- Job: a lever in hand-held bone-wire pliers. It carries one jaw, guides the tail of a second, and turns inside a wider handle.
- Origin on the pivot axis, tool closed; x runs to the grips, y outward to this grip.
- Pivot: two short rivets with 7.95 mm shoulders. Each side has 2.35 mm between the rivet's head, 4.45 mm from mid-plane, and the wider handle's cheek.
- That handle's cheeks are 13.6 mm apart from x = −16 to 26 on the centre line, and narrower beyond.
- Jaw rivet at (−21.2, −8), 4.45 mm journal, 3.65 mm tail; guide rivet at (21.4, 10.1), 3.95 and 3.15 mm. Tails pass the far cheek, at −z.
- Jaws: 9 mm wide, 0.1 mm free each side; the guided tail reaches (33, 10) open.
- Forces: hand 300 N at x = 100; jaw rivet 3,200 N; guide rivet 1,460 N.
- Quantity 4,000 yearly; repeated washing and 134 °C steam.

There is 2.35 mm on each side for a cheek that must turn freely. A 2 mm sheet fits with 0.35 mm to spare, and cheeks 9.2 mm apart guide the jaws. So the handle is a plain U of 420 stainless, 13.2 mm over the fork, pressed in one straight stroke from a cut blank.

The highest moment is at the pivot, 3,200 N × 17.2 mm = 55 N·m with the tool open. Two cheeks about 17 mm deep, less the 8 mm hole, see roughly 300 MPa, which hardened 420 carries easily.

The pivot hole is the main bearing, so it is honed after hardening. The rivet holes are reamed through both cheeks at once, then opened out on the journal side.

The back begins 28.5 mm behind the pivot, and the jaw's tail slides beneath it. The cheeks run into it with a 2 mm radius. Behind the fork the channel widens to 15.6 mm, with rounded corners and cross notches for the hand.

The model, in CadQuery:

```python
"""Inner handle."""

import math

import cadquery as cq

FRONT = (-21.2, -8)  # rivet that carries one jaw
REAR = (21.4, 10.1)  # rivet that guides the other
JAW_WIDTH = 9
FRONT_HOLE = 4.5  # its rivet carries the grip and the push of the tail
REAR_HOLE = 4  # in the near cheek, for the journal of the guide rivet
SHEET = 2
SIDE_PLAY = 0.1  # on each side of a jaw
FORK_GAP = JAW_WIDTH + 2 * SIDE_PLAY
FORK_WIDTH = FORK_GAP + 2 * SHEET
FORK_END = (28.5, 17)
FORK_RADIUS = 2  # leads the back into the cheeks without a notch or a feather edge
GRIP_WIDTH = 15.6
GRIP_FLARE = (30, 42)
BACK_LINE = [(-35, 19), (32, 19), (101, 33.4), (145, 18.6)]
BLEND_RADIUS = 30
BOW_RADIUS = 100
CROWN_RADIUS = 6
FORM_FOOT = -25
EAR_CORNER = (-24, -12.2)
UPPER_EDGE = [(-26, -7.8), (-24.2, -3.5), (-19, -1.6), (-11.5, 0.5), (-7, 4), (-3.5, 7.2), (4.5, 9.8), (16, 13.4), FORK_END]
LOWER_EDGE = [(-17.5, -13.1), (-3, -10), (11.5, -3.9), (30, 4.6), (50, 11.4), (80, 19.5), (102, 22.3), (120, 20.7),
              (128, 20), (133, 20.5), (135.5, 23)]
NOTCHES = 18  # on this grip
NOTCH_START = 30.5  # along the back line, from its rear end
NOTCH_PITCH = 3.6
NOTCH_RADIUS = 1.2
NOTCH_DEPTH = 0.3
RIVET_SHOULDER = 0.4  # a side, from the journal down to the tail
PIVOT_HOLE = 8


def arc_ends(before, corner, after, radius):
    """The points where an arc that rounds a corner starts and ends."""
    back, ahead = (before - corner).normalized(), (after - corner).normalized()
    reach = radius / math.tan(back.getAngle(ahead) / 2)
    return corner + back * reach, corner + ahead * reach


def back_line():
    """The line of a handle's back, from its rear end to the front."""
    front, blend, bow, end = [cq.Vector(*point) for point in BACK_LINE]
    bow_start, bow_end = arc_ends(end, bow, blend, BOW_RADIUS)
    blend_start, blend_end = arc_ends(bow, blend, front, BLEND_RADIUS)
    return (
        cq.Workplane("XY")
        .moveTo(end.x, end.y)
        .lineTo(bow_start.x, bow_start.y)
        .tangentArcPoint(bow_end, relative=False)
        .lineTo(blend_start.x, blend_start.y)
        .tangentArcPoint(blend_end, relative=False)
        .lineTo(front.x, front.y)
    )


def back_profile():
    """The line of a handle's back, closed well below the cheeks."""
    return back_line().lineTo(BACK_LINE[0][0], FORM_FOOT).lineTo(BACK_LINE[-1][0], FORM_FOOT).close()


def plain_form(inset):
    """A handle's pressed form before trimming: its outside, or its inside for an inset of one sheet."""
    fork, grip = FORK_WIDTH / 2 - inset, GRIP_WIDTH / 2 - inset
    front, end = BACK_LINE[0][0], BACK_LINE[-1][0]
    profile = back_profile()
    if inset:
        profile = profile.offset2D(-inset)
    side = [cq.Vector(front, fork), cq.Vector(GRIP_FLARE[0], fork), cq.Vector(GRIP_FLARE[1], grip), cq.Vector(end, grip)]
    flare_start, flare_end = arc_ends(*side[:3], BLEND_RADIUS)
    grip_start, grip_end = arc_ends(*side[1:], BLEND_RADIUS)
    return (
        cq.Workplane("XZ")
        .moveTo(front, 0)
        .lineTo(front, fork)
        .lineTo(flare_start.x, flare_start.y)
        .tangentArcPoint(flare_end, relative=False)
        .lineTo(grip_start.x, grip_start.y)
        .tangentArcPoint(grip_end, relative=False)
        .lineTo(end, grip)
        .lineTo(end, 0)
        .close()
        .extrude(40, both=True)
        .mirror("XY", union=True)
        .intersect(profile.extrude(GRIP_WIDTH, both=True))
        .edges()
        .filter(lambda edge: edge.BoundingBox().ymin > 0 and abs(edge.Center().z) > fork / 2)
        .fillet(CROWN_RADIUS - inset)
    )


def side_outline():
    """The trimmed edges of ear, cheek and grip; behind the fork it takes in the whole back."""
    above = BACK_LINE[2][1]
    upper = cq.Workplane("XY").spline([EAR_CORNER, *UPPER_EDGE]).val()

    def arc_centre(u):
        """The centre of an arc that touches the upper edge from above."""
        return upper.positionAt(u) + cq.Vector(0, 0, 1).cross(upper.tangentAt(u)) * FORK_RADIUS

    # The arc at the fork's end also touches the upright line there
    low, high = 0.5, 1.0
    for _ in range(50):
        middle = (low + high) / 2
        if arc_centre(middle).x < FORK_END[0] - FORK_RADIUS:
            low = middle
        else:
            high = middle
    centre = arc_centre(high)
    upper = upper.trim(upper.paramAt(0), upper.paramAt(high))
    start, end = upper.endPoint(), cq.Vector(FORK_END[0], centre.y)
    halfway = centre + ((start - centre) + (end - centre)).normalized() * FORK_RADIUS
    return (
        cq.Workplane("XY")
        .add(upper)
        .toPending()
        .moveTo(start.x, start.y)
        .threePointArc((halfway.x, halfway.y), (end.x, end.y))
        .lineTo(FORK_END[0], above)
        .lineTo(LOWER_EDGE[-1][0], above)
        .lineTo(*LOWER_EDGE[-1])
        .moveTo(*EAR_CORNER)
        .spline(LOWER_EDGE, includeCurrent=True)
        .wire()
    )


def grip_notches():
    """A row of round bars that lie across the back."""
    back = back_line().wire().val()
    places = [(NOTCH_START + k * NOTCH_PITCH) / back.Length() for k in range(NOTCHES)]
    up = cq.Vector(0, 0, 1)
    centres = [back.positionAt(u) + back.tangentAt(u).cross(up) * (NOTCH_RADIUS - NOTCH_DEPTH) for u in places]
    return (
        cq.Workplane("XY")
        .pushPoints([(centre.x, centre.y) for centre in centres])
        .circle(NOTCH_RADIUS)
        .extrude(GRIP_WIDTH / 2, both=True)
    )


outside, inside, outline, notches = plain_form(0), plain_form(SHEET), side_outline(), grip_notches()
fork_slot = (
    cq.Workplane("XY", origin=(FORK_END[0] - 20, FORK_END[1], 0))
    .box(40, 30, FORK_GAP)
    .edges("|Y")
    .fillet(FORK_RADIUS)
)
part = (
    outside.cut(inside)
    .cut(notches)
    .intersect(outline.extrude(GRIP_WIDTH, both=True))
    .cut(fork_slot)
)

# Pivot and rivet holes, in line through both cheeks; the near cheek takes a rivet's journal, the far one its tail
part = part.cut(cq.Workplane("XY").circle(PIVOT_HOLE / 2).extrude(FORK_WIDTH, both=True))
for place, hole in (FRONT, FRONT_HOLE), (REAR, REAR_HOLE):
    tail = cq.Workplane("XY", origin=(*place, 0)).circle(hole / 2 - RIVET_SHOULDER).extrude(FORK_WIDTH, both=True)
    journal = cq.Workplane("XY", origin=(*place, 0)).circle(hole / 2).extrude(FORK_WIDTH)
    part = part.cut(tail).cut(journal)

result = part
```
